- Closes the top of a mains transformer's coil against knocks and touch, and carries its rating label, 40 × 25.4 mm.
- Datum: top face of the core, above the coil's middle.
- The coil former rises 11.25 mm above the datum, 47.5 mm wide (x) and 35.4 mm long (y).
- The core's flat top is open between x = ±25.4 and y = ±19.05. Beyond y = ±19.05 there are 12.7 mm of steel to rest on at each end.
- Free height above the core: 13.4 mm, label included.
- No working load beyond handling. The coil may reach 130 °C in a fault, and the part must not feed a flame.
- It goes on before the transformer is varnished and baked.
- 2,000 a year.

This is a plain box with one open side, so it moulds between a cavity and a core without slides. V0 PBT with 30% glass suits the fault temperature and the flame requirement.

Walls and roof are 1 mm. The inside is 48.6 × 36.2 mm at the mouth and 11.6 mm deep, which leaves 0.35 mm over the former. With 1° of draft the tightest gap is lengthwise near the roof, 0.2 mm a side.

The two side walls come down over the core's openings and have nothing to stand on. So a lip 41 mm wide and 2 mm high reaches 4 mm out at each end and lies on the steel, where varnish can bond it. The outer top edge is rounded 1 mm, and the flat roof inside that edge still takes the whole label.

The part in FreeCAD (millimetres):

```python
"""Coil cover."""

import math

import FreeCAD as App
import Part
from FreeCAD import Vector

COVER_W, COVER_L, COVER_H, COVER_T = 50.6, 38.2, 12.6, 1
LIP_W, LIP_L, LIP_H = 41, 4, 2
TAPER = math.tan(math.radians(1))


def rectangle(w, l, z):
    x, y = w / 2, l / 2
    return Part.makePolygon([
        Vector(x, y, z), Vector(-x, y, z), Vector(-x, -y, z),
        Vector(x, -y, z), Vector(x, y, z),
    ])


def rounded_rectangle(w, l, r, z):
    x, y = w / 2 - r, l / 2 - r
    corners = [(x, y, 0), (-x, y, 90), (-x, -y, 180), (x, -y, 270)]
    arcs = [
        Part.makeCircle(r, Vector(cx, cy, z), Vector(0, 0, 1), a, a + 90)
        for cx, cy, a in corners
    ]
    edges = []
    for i, arc in enumerate(arcs):
        following = arcs[(i + 1) % 4]
        edges.append(arc)
        edges.append(Part.makeLine(arc.Vertexes[-1].Point, following.Vertexes[0].Point))
    return Part.Wire(edges)


def tapered_block(w, l, r, h):
    d = h * TAPER
    bottom = rounded_rectangle(w, l, r, 0)
    top = rounded_rectangle(w - 2 * d, l - 2 * d, r - d, h)
    return Part.makeLoft([bottom, top], True, True)


def fillet_top(shape, h, radius):
    edges = [e for e in shape.Edges if abs(e.CenterOfMass.z - h) < 1e-4]
    return shape.makeFillet(radius, edges)


cover = tapered_block(COVER_W, COVER_L, 1.2, COVER_H)
cover = fillet_top(cover, COVER_H, 1)

# lips that lie on the core
lip_d = LIP_H * TAPER
lip_l = COVER_L + 2 * LIP_L
lips = Part.makeLoft(
    [rectangle(LIP_W, lip_l, 0), rectangle(LIP_W - 2 * lip_d, lip_l - 2 * lip_d, LIP_H)],
    True,
    True,
)
cover = cover.fuse(lips).removeSplitter()

cavity_h = COVER_H - COVER_T
cavity = tapered_block(COVER_W - 2 * COVER_T, COVER_L - 2 * COVER_T, 0.5, cavity_h)
cavity = fillet_top(cavity, cavity_h, 0.25)

result = cover.cut(cavity)
Part.show(result)
```
